This is the frame of a small motor-driven slide, 205 mm long between two end plates and at most 90 mm wide and 450 g; measure x from the motor end, y from mid-width and z from the underside. It carries two 12 mm wide rails from x = 44 to 202 at y = ±25, z = 19.5, and a bearing block at z = 20 on 3 mm dowels at x = 29.5, y = ±32.5, whose screws and the rails' go into 8 x 4 mm steel bars slid in lengthwise at y = ±25, top at z = 17.7; each plate takes four M5 screws at y = ±10 and ±30, z = 10, and 3 mm dowels at y = ±32.5, z = 17. M6 sliding nuts of the 20 series hold it down at y = ±30, similar nuts carry switches along its side at z = 10, an overrun puts up to 3 kN lengthwise on the block at z = 45, and we need 1,500 a year for indoor use.

Nearly everything here runs lengthwise: bars, sliding nuts and the lines of end screws. That calls for an extrusion, and 1,500 a year carries the die. I use 6063-T6, 80 x 20 mm, clear anodised.

A solid bar would weigh 0.89 kg. Closed chambers behind 2 mm skins bring it to about 0.37 kg. Two T-slots on top take the steel bars, two below take the M6 nuts, and one in each side takes switches. Four 4.2 mm cores come with the profile and are tapped M5, 16 mm deep, at both ends, so the end screws need no drilling.

An extruded face is not true enough for rails. I mill two seats, 12.1 mm wide and 0.5 mm deep, which also guide the 12 mm rails sideways. They start at x = 40.5, so their 3.5 mm corner radii end where the rails begin, and they run out at the tail. Dowel holes are reamed to 2.98 mm for a press fit, 4 mm deep.

The model, in CadQuery:

```python
"""Base."""

from math import radians, tan
import cadquery as cq

WIDTH = 80
EDGE = 0.3  # broken edges and the mouths of small holes
PITCH = {1.6: 0.35, 2: 0.4, 3: 0.5, 4: 0.7, 5: 0.8, 6: 1.0}  # ISO metric coarse
DRILL_POINT = 140
DOWEL_D = 3
DOWEL_Y = 32.5
DOWEL_PRESS_D = DOWEL_D - 0.02
DOWEL_DRILL, DOWEL_RUN_ON, JIG_RUN_ON = 2.8, 0.7, 0.1  # how far the drill goes past the reamer
DOWEL_PRESSED = 4
PLATE_DOWEL_Z = 17
BASE_L, BASE_H, BASE_R = 205, 20, 1
SKIN, PROFILE_R = 2, 0.5
CORE_YS, CORE_Z = (-30, -10, 10, 30), 10
CORE_THREAD, CORE_TAPPED, CORE_BOSS = 5, 16, 8.4
SLOT_6 = [(3.1, 0), (3.1, 1.8), (5.5, 1.8), (5.5, 3.4), (2.8, 6.1)]
SLOT_TOP = [(2.25, 0), (2.25, 2.3), (4.2, 2.3), (4.2, 6.3), (1.6, 7.6)]
MOUNT_Y = 30  # slots underneath
SIDE_CHAMBER = [(11, 2), (22.7, 2), (22.7, 4.1), (26, 7.4), (26, 10.6), (23, 10.6), (19, 12.6), (19, 18), (11, 18)]
SEAT_W, SEAT_DEPTH, SEAT_R = 12.1, 0.5, 3.5
BLOCK_X = 18
BLOCK_L = 23
BLOCK_DOWEL_X = BLOCK_X + BLOCK_L / 2
RAIL_X = 44
RAIL_Y = 25


def symmetric(half):
    """A whole outline from its half at positive x."""
    return [*half, *((-x, y) for x, y in reversed(half))]


def tap_drill(size):
    return round(size - PITCH[size], 1)


def drill_tip(d):
    return d / 2 / tan(radians(DRILL_POINT / 2))


def blind_hole(d, depth, drill, drilled):
    """A tapped or reamed hole, and the drilled one that runs on below it."""
    outline = [
        (0, 0),
        (d / 2 + EDGE, 0),
        (d / 2, -EDGE),
        (d / 2, -depth),
        (drill / 2, -depth),
        (drill / 2, -drilled),
        (0, -drilled - drill_tip(drill)),
    ]
    return cq.Workplane("XZ").polyline(outline).close().revolve(360, (0, 0, 0), (0, 1, 0)).val()


def dowel_hole(d, depth, run_on=DOWEL_RUN_ON):
    return blind_hole(d, depth, DOWEL_DRILL, depth + run_on)


def facing(x, way):
    """The plane across the stage at x that looks along way (1 or -1); its second coordinate is the height."""
    return cq.Workplane(cq.Plane(origin=(x, 0, 0), xDir=(0, way, 0), normal=(way, 0, 0)))


def t_slot(half, y, z, angle):
    """A T-slot along the base with its mouth at (y, z), which runs in along +z turned by angle."""
    return (
        cq.Workplane("YZ")
        .polyline(symmetric(half))
        .close()
        .extrude(BASE_L)
        .rotate((0, 0, 0), (1, 0, 0), angle)
        .translate((0, y, z))
    )


def in_profile(edge):
    """Whether a lengthwise edge is any but those of the rounded outer corners."""
    c = edge.Center()
    return min(c.z, BASE_H - c.z) > BASE_R + 0.1 or abs(c.y) < WIDTH / 2 - BASE_R - 0.1


middle = cq.Workplane("YZ", origin=(0, 0, BASE_H / 2))
base = middle.rect(WIDTH, BASE_H).extrude(BASE_L).edges("|X").fillet(BASE_R)
base = base.cut(middle.rect(2 * CORE_YS[2] - SKIN, BASE_H - 2 * SKIN).extrude(BASE_L))
for side in (1, -1):
    chamber = [(side * y, z) for y, z in SIDE_CHAMBER]
    base = base.cut(cq.Workplane("YZ").polyline(chamber).close().extrude(BASE_L))

base = base.union(
    cq.Workplane("YZ").pushPoints([(y, CORE_Z) for y in CORE_YS[1:3]]).circle(CORE_BOSS / 2).extrude(BASE_L)
)

for side in (1, -1):
    base = (
        base.cut(t_slot(SLOT_6, side * WIDTH / 2, CORE_Z, 90 * side))
        .cut(t_slot(SLOT_6, side * MOUNT_Y, 0, 0))
        .cut(t_slot(SLOT_TOP, side * RAIL_Y, BASE_H, 180))
    )

base = base.edges("|X").filter(in_profile).fillet(PROFILE_R)

cores = [(y, CORE_Z) for y in CORE_YS]
base = base.cut(cq.Workplane("YZ").pushPoints(cores).circle(tap_drill(CORE_THREAD) / 2).extrude(BASE_L))

seat_start = RAIL_X - SEAT_R
for side in (1, -1):
    base = base.cut(
        cq.Workplane("XY", origin=(0, 0, BASE_H))
        .center(seat_start + BASE_L / 2, side * RAIL_Y)
        .rect(BASE_L, SEAT_W)
        .extrude(-SEAT_DEPTH)
        .edges("|Z")
        .fillet(SEAT_R)
    )

block_dowel = dowel_hole(DOWEL_PRESS_D, DOWEL_PRESSED)
base = (
    base.copyWorkplane(cq.Workplane("XY", origin=(0, 0, BASE_H)))
    .pushPoints([(BLOCK_DOWEL_X, DOWEL_Y), (BLOCK_DOWEL_X, -DOWEL_Y)])
    .cutEach(lambda loc: block_dowel.moved(loc), True)
)

plate_dowel = dowel_hole(DOWEL_PRESS_D, DOWEL_PRESSED, JIG_RUN_ON)
for end in (facing(0, -1), facing(BASE_L, 1)):
    base = (
        base.copyWorkplane(end)
        .pushPoints(cores)
        .cskHole(CORE_THREAD, CORE_THREAD + 2 * EDGE, 90, depth=CORE_TAPPED)
    )
    base = (
        base.copyWorkplane(end)
        .pushPoints([(DOWEL_Y, PLATE_DOWEL_Z), (-DOWEL_Y, PLATE_DOWEL_Z)])
        .cutEach(lambda loc: plate_dowel.moved(loc), True)
    )

result = base
```
